This plate carries a 30 kg payload and is tilted by a cylinder. Datum: the hinge axis, x away from the payload, z up; the plate's underside is at z = 35.

Underneath sit two hinge lugs, 20 wide, at y = ±152.1 (M8 at x = ±22, dowels at ±35), and a rod eye at x = -264 (M8 32 apart, dowels 56 apart). One lug is fitted last and fastened from above.

On top, centred at x = -165: four pillars on a 200 mm square, with 10 mm spigots 6 long to press in and an M6 payload screw through each; and a flat board held by eight M6 on a 300 mm circle, the first at 22.5°. An M10 stud stands at x = 13. An earth lead needs an M5 thread below.

A stalled cylinder can push the eye with 4.07 kN square to the plate while the payload is held fast. Keep the plate under 6 kg. Ten a year.

The stall case sets the section. A force of 4.07 kN at the eye, resisted at the payload's centre 99 mm away, bends the plate with 403 N m. Aluminium 6061, 15 mm thick and 324 mm wide, also keeps it light.

A pocket of 140 × 250 mm, 11 deep, takes out 1 kg between the fixings and leaves a 4 mm floor. Counting only the two side strips, 74 mm together, the stress is 403,000 / (74 × 15² / 6) = 145 MPa, below the alloy's yield of about 240. The plate weighs 4.8 kg. The pocket opens upward, where the board covers it.

The plate runs from x = -400 to 50. The M8 heads are sunk 8.5 mm, so the board lies flat. The dowel holes go right through, so the last lug can be pinned from above. Each spigot seat has an M6 thread below it: the payload's screws pull straight on the plate. It is milled from stress-relieved plate, which stays flat as the pocket is cut.

CAD program (FreeCAD, mm):

```python
"""Payload plate."""

import math
import FreeCAD as App
import Part
from FreeCAD import Vector

DOWEL_GRIP = 0.02  # the part that keeps a dowel is reamed so much under size
END_PLAY = 0.1  # each side of the shimmed hinge
LEAD_IN = 0.5
PITCH = {3: 0.5, 4: 0.7, 5: 0.8, 6: 1, 8: 1.25, 10: 1.5}
CORE = {3: 2.5, 4: 3.3, 5: 4.2, 6: 5, 8: 6.8, 10: 8.5}
CLEARANCE = {3: 3.4, 4: 4.5, 5: 5.5, 6: 6.6, 8: 9, 10: 11}
COUNTERBORE = {4: 8, 5: 9.5, 6: 11, 8: 14, 10: 17.5}
DRILL_POINT = 140
DOWEL = 6
DECK_W = 280
BUSH_L = 20
SHIM_T = 2
PLATE_FRONT, PLATE_REAR, PLATE_T, PLATE_RISE = -400, 50, 15, 35
PLATE_POCKET, PLATE_POCKET_DEPTH, PLATE_POCKET_X, PLATE_POCKET_R = (140, 250), 11, -155, 12
CRANK = 264
BOARD_X = -165
BOARD_PCD = 300
PAYLOAD_PITCH = 200  # the payload stands on four pillars, and its M6 screws go through them into the plate; the boards carry none of it
PILLAR_SPIGOT_D = 10
PILLAR_SPIGOT_L = 6
STUD_X = 13
PLATE_EARTH_AT = (-55, 150)
UP, DOWN = Vector(0, 0, 1), Vector(0, 0, -1)
LUG_Y = DECK_W / 2 + SHIM_T + END_PLAY + BUSH_L / 2
PLATE_W = 2 * LUG_Y + BUSH_L
PLATE_TOP = PLATE_RISE + PLATE_T
LUG_SCREW_PITCH, LUG_DOWEL_PITCH = 44, 70
EYE_SCREW_PITCH, EYE_DOWEL_PITCH = 32, 56


def bored(d, depth, at, out=UP):
    """Plain holes with a lead-in at their mouths."""
    mouth_d = d + 0.8
    tools = []
    for p in at:
        tools.append(Part.makeCylinder(d / 2, depth, p, out * -1))
        tools.append(Part.makeCone(mouth_d / 2, d / 4, mouth_d / 2 - d / 4, p, out * -1))
    return tools


def tapped(d, depth, at, out=UP, through=False):
    tools = bored(d, depth, at, out)
    if not through:
        drill_r = CORE[d] / 2
        drill_depth = depth + 2.5 * PITCH[d]
        point = drill_r / math.tan(math.radians(DRILL_POINT / 2))
        for p in at:
            tools.append(Part.makeCylinder(drill_r, drill_depth, p, out * -1))
            tools.append(Part.makeCone(drill_r, 0, point, p - out * drill_depth, out * -1))
    return tools


def clearance(screw, depth, at, sunk):
    tools = []
    for p in at:
        tools.append(Part.makeCylinder(CLEARANCE[screw] / 2, depth, p, DOWN))
        tools.append(Part.makeCylinder(COUNTERBORE[screw] / 2, sunk, p, DOWN))
    return tools


def driven(at, thick, out):
    """Dowel holes right through a plate, so that the pins can also be driven from its other side."""
    return bored(DOWEL - DOWEL_GRIP, thick, at, out)


def grid(x_pitch, y_pitch, z, x=0, y=0):
    return [Vector(x + i * x_pitch / 2, y + j * y_pitch / 2, z) for i, j in ((1, 1), (-1, 1), (-1, -1), (1, -1))]


def polar(pcd, angles, z, x=0):
    return [Vector(x + pcd / 2 * math.cos(math.radians(a)), pcd / 2 * math.sin(math.radians(a)), z) for a in angles]


def circle(pcd, count, z, start=0, x=0):
    return polar(pcd, [start + 360 * k / count for k in range(count)], z, x)


def lead_in(part, d, z, size=LEAD_IN):
    """Chamfers the round edge of that diameter at height z."""
    rims = [
        e for e in part.Edges
        if isinstance(e.Curve, Part.Circle) and abs(e.Curve.Radius - d / 2) < 1e-3 and abs(e.Curve.Center.z - z) < 1e-3
    ]
    return part.makeChamfer(size, rims)


SIDES = (-1, 1)  # near, far


def board_holes(z):
    return circle(BOARD_PCD, 8, z, start=22.5, x=BOARD_X)


def payload_holes(z):
    return grid(PAYLOAD_PITCH, PAYLOAD_PITCH, z, x=BOARD_X)


def plate_pivots(lug_pitch, eye_pitch, z):
    return grid(lug_pitch, 2 * LUG_Y, z) + [Vector(s * eye_pitch / 2 - CRANK, 0, z) for s in SIDES]


PLATE_SCREWS = clearance(8, PLATE_T, plate_pivots(LUG_SCREW_PITCH, EYE_SCREW_PITCH, PLATE_TOP), sunk=8.5)
PLATE_DOWELS = driven(plate_pivots(LUG_DOWEL_PITCH, EYE_DOWEL_PITCH, PLATE_RISE), PLATE_T, DOWN)
PILLAR_SEAT_Z = PLATE_TOP - PILLAR_SPIGOT_L - 0.5
PAYLOAD_THREADS = tapped(6, PILLAR_SEAT_Z - PLATE_RISE, payload_holes(PILLAR_SEAT_Z), through=True)
PLATE_EARTH = tapped(5, 9, [Vector(*PLATE_EARTH_AT, PLATE_RISE)], DOWN)
PLATE_HOLES = [
    PLATE_SCREWS, PLATE_EARTH, PLATE_DOWELS, PAYLOAD_THREADS,
    tapped(6, PLATE_T, board_holes(PLATE_TOP), through=True),
    tapped(10, PLATE_T, [Vector(STUD_X, 0, PLATE_TOP)], through=True),
]


def plate_pocket():
    length, width = PLATE_POCKET
    corner = Vector(PLATE_POCKET_X - length / 2, -width / 2, PLATE_TOP - PLATE_POCKET_DEPTH)
    pocket = Part.makeBox(length, width, PLATE_POCKET_DEPTH, corner)
    uprights = [e for e in pocket.Edges if e.BoundBox.ZLength > PLATE_POCKET_DEPTH / 2]
    return pocket.makeFillet(PLATE_POCKET_R, uprights)


plate = Part.makeBox(PLATE_REAR - PLATE_FRONT, PLATE_W, PLATE_T, Vector(PLATE_FRONT, -PLATE_W / 2, PLATE_RISE))
plate = plate.cut(plate_pocket())
plate = plate.cut([Part.makeCylinder(PILLAR_SPIGOT_D / 2, PLATE_T, p) for p in payload_holes(PILLAR_SEAT_Z)])
plate = lead_in(plate, PILLAR_SPIGOT_D, PLATE_TOP)
for holes in PLATE_HOLES:
    plate = plate.cut(holes)

result = plate.removeSplitter()
Part.show(result)
```
